- Seals the joint between a vacuum robot's fan and the suction duct above it.
- Datum: the fan's flat top face, 68 mm across, with a central inlet of 24 mm.
- The duct's flat underside lies 1 mm above it, with a 25 mm hole on the same axis. Round that hole the duct is 33.2 mm wide.
- The fan stands on rubber mounts and trembles slightly; the duct is screwed to the frame. The joint must not carry the vibration across.
- Suction of up to 3,000 Pa, in filtered air.
- Fitted on the fan before the duct is lowered onto it. One a robot, 60,000 a year.

Because the fan moves and the duct does not, the seal has to be soft. A foam ring follows the tremble without passing much of it on.

The foam is 1.5 mm thick for a gap of 1 mm. It is squeezed by a third, which takes up the tolerances of the fan's mounts.

The hole is 25 mm, the same as the duct's, so no edge hangs into the air stream even if the ring is stuck on slightly off centre over the 24 mm inlet. Outside it measures 33 mm, nearly all the width that the duct offers. That leaves a band 4 mm wide.

It is cut from sheet on a steel-rule die and glued to the fan, so it cannot shift while the duct comes down.

The part in CadQuery (millimetres):

```python
"""Fan gasket."""

import cadquery as cq

outer, hole, thickness = (33, 33, 16), (25, 25, 12), 1.5


def rounded(width, height, radius):
    return (
        cq.Workplane("XY")
        .rect(width, height)
        .extrude(thickness)
        .edges("|Z")
        .fillet(radius)
    )


result = rounded(*outer).cut(rounded(*hole))
```
